Please design the carrier for the control units inside a robot's base. It should lift out upward with everything on it.

Datum: the floor camera's axis is x = y = 0, and z = 0 is the top of two steel cross bars at x = -218 and -53. Each bar has M5 threads at y = ±52. Above, the chassis leaves an opening 158 wide. Along x there is room from -394 to 48.

It carries:
- a computer, 1.1 kg, 120 x 128, on top at x = -140, with M4 threads in its underside at 90 x 100
- the camera, 180 g, hanging below, with M4 threads at y = ±18
- a circuit board, 160 x 120, on top at x = -305, held at 150 x 110 and 8 clear of the carrier

Leads must be tied along it. The robot starts and brakes at up to 2 m/s². 120 a year.

The units are light but spread over more than 400 mm, and the bars support only the middle. A channel suits this: 422 long and 140 wide, with sides 25 high that stiffen the 172 mm overhang under the board.

The width leaves 9 mm on each side in the 158 opening, and 136 inside for the 128 computer. I use 2 mm aluminium, laser-cut and bent, since the tray is lifted out by hand and needs no coating indoors.

Four M5 screws hold it to the bars from above. The computer is screwed on from below and the camera from above, through plain holes, as both have their own threads. The board stands on standoffs pressed into four drilled 4.2 holes.

Six 5 mm holes along each side take cable ties.

CAD program (CadQuery, mm):

```python
"""Electronics tray. Lies on the two cross bars, and lifts out through the opening in the chassis with all that it carries."""

import cadquery as cq

CLEAR = {3: 3.4, 4: 4.5, 5: 5.5, 6: 6.6, 8: 9}  # clearance holes
TIE_HOLE = 5
STANDOFF_D = 4.2
TRAY_X0 = -390
TRAY_X1 = 32
TRAY_T = 2
TRAY_HALF = 70
TRAY_SIDE = 25
TRAY_TIES = (-370, -290, -210, -130, -50, 10)
TRAY_BAR_X = (-218, -53)
TRAY_SCREW_Y = 52
COMPUTER_X = -140
COMPUTER_HOLES = (90, 100)
CAMERA_HOLES = 36
BOARD_EDGE = 5
BASE_BOARD, BASE_BOARD_X = (160, 120), -305
SIDES = (-1, 1)


def board_holes(size):
    return size[0] - 2 * BOARD_EDGE, size[1] - 2 * BOARD_EDGE


TRAY_SCREWS = [(x, s * TRAY_SCREW_Y) for x in TRAY_BAR_X for s in SIDES]


def channel_block(half, z, r):
    """A block along the tray, up to the top of its sides, with both lower edges rounded."""
    return (
        cq.Workplane("XY", origin=(TRAY_X0, 0, z))
        .box(TRAY_X1 - TRAY_X0, 2 * half, TRAY_SIDE - z, centered=(False, True, False))
        .edges("|X and <Z")
        .fillet(r)
    )


CAMERA_SCREWS = [(0, s * CAMERA_HOLES / 2) for s in SIDES]

# a sheet that is bent up at both sides
tray = channel_block(TRAY_HALF, 0, 2 * TRAY_T).cut(channel_block(TRAY_HALF - TRAY_T, TRAY_T, TRAY_T))

floor = cq.Workplane("XY")
tray = (
    tray.copyWorkplane(floor)
    .center(COMPUTER_X, 0)
    .rect(*COMPUTER_HOLES, forConstruction=True)
    .vertices()
    .circle(CLEAR[4] / 2)
    .cutBlind(TRAY_T)
    .copyWorkplane(floor)
    .pushPoints(CAMERA_SCREWS)
    .circle(CLEAR[4] / 2)
    .cutBlind(TRAY_T)
    .copyWorkplane(floor)
    .pushPoints(TRAY_SCREWS)
    .circle(CLEAR[5] / 2)
    .cutBlind(TRAY_T)
    .copyWorkplane(floor)
    .center(BASE_BOARD_X, 0)
    .rect(*board_holes(BASE_BOARD), forConstruction=True)
    .vertices()
    .circle(STANDOFF_D / 2)
    .cutBlind(TRAY_T)
)

ties = (
    cq.Workplane("XZ")
    .pushPoints([(x, TRAY_SIDE - 1.5 * TIE_HOLE) for x in TRAY_TIES])
    .circle(TIE_HOLE / 2)
    .extrude(TRAY_HALF + TRAY_T, both=True)
)

result = tray.cut(ties)
```
